- Job: clamp a wire of up to 25 mm² (6.5 mm across) against the underside of a terminal tongue.
- Datum: screw axis, at the tongue's upper face.
- The tongue is 5.6 mm wide and 1.6 mm thick; its outer end is 7.4 mm wide, and the cage slips over it.
- An M5 x 0.8 screw stands on the tongue and turns in the cage's top. Its head starts 12 mm above the datum.
- The cage rises 7 mm from open to shut.
- Pocket: 11.9 mm wide; along the wire from 4.2 mm inward to 3.9 mm outward of the axis; floor 10.8 mm below the datum.
- Tightening torque 2 N·m, about 2,000 N of pull.
- Indoor air, with some damp.
- 1.2 million a year, four to a breaker.

At this volume the cage is folded from one steel strip, 2 mm thick and 7.6 mm long along the wire. Inside it is 7.6 mm wide, to pass the tongue's end, and opens 7 mm under the tongue.

One 2 mm layer would give the M5 screw only two and a half threads. The strip's two ends therefore lap over each other on top and are tapped together, for 4 mm of thread. With the cage fully raised the laps reach 11 mm, under the screw's head.

The floor works hardest. A single round wire pressing mid-span gives at least 2,000 x 9.6 / 8 = 2,400 N·mm on a section of 7.6 x 2 mm, about 470 MPa, and more as the sides give. Soft DC01 would yield, so the folded and tapped cage is case-hardened, then zinc plated against damp. A torque test has to confirm it. Hydrogen from the plating bath can crack so hard a cage days after the screw is tightened, and leave the wire loose, so the cages are baked straight after plating, at about 200 °C for at least four hours.

The part in OpenSCAD (millimetres):

```openscad
// Cage.

$fn = 96;

TONGUE_T = 1.6;
CAGE_T = 2;
CAGE_R = 1;
CAGE_W = 11.6;
CAGE_L = 7.6;
CAGE_OPEN = 7;
SCREW_D = 5;

CAGE_Y = (CAGE_W - CAGE_T) / 2;
CAGE_FLOOR = -TONGUE_T - CAGE_OPEN - CAGE_T / 2;
CAGE = [
    [SCREW_D / 2 + 0.55, CAGE_T / 2],
    [-CAGE_Y, CAGE_T / 2],
    [-CAGE_Y, CAGE_FLOOR],
    [CAGE_Y, CAGE_FLOOR],
    [CAGE_Y, 1.5 * CAGE_T + 0.05],
    [-CAGE_Y, 1.5 * CAGE_T + 0.05]
];

function unit(v) = v / norm(v);
function outward(a, b) = let (u = unit(b - a)) [u.y, -u.x];

// Line at distance d outside a centre line that bends left by 90 degrees
// at each corner, with centre line radius r.
function offset_line(path, r, d) =
    let (n = len(path), steps = $fn / 4)
    concat(
        [path[0] + d * outward(path[0], path[1])],
        [for (i = [1 : n - 2])
            let (
                o = outward(path[i - 1], path[i]),
                c = path[i] + r * (unit(path[i - 1] - path[i]) + unit(path[i + 1] - path[i])),
                start = atan2(o.y, o.x)
            )
            for (k = [0 : steps])
                let (a = start + 90 * k / steps)
                c + (r + d) * [cos(a), sin(a)]],
        [path[n - 1] + d * outward(path[n - 2], path[n - 1])]
    );

// Strip t x w, bent at inside radius r along a centre line.
module strip(path, t, w, r) {
    outer = offset_line(path, r + t / 2, t / 2);
    inner = offset_line(path, r + t / 2, -t / 2);
    linear_extrude(w, center = true)
        polygon(concat(outer, [for (i = [len(inner) - 1 : -1 : 0]) inner[i]]));
}

difference() {
    rotate([90, 0, 90])
        strip(CAGE, CAGE_T, CAGE_L, CAGE_R);
    cylinder(d = SCREW_D, h = 5 * CAGE_T, center = true);  // M5 through both laps
}
```
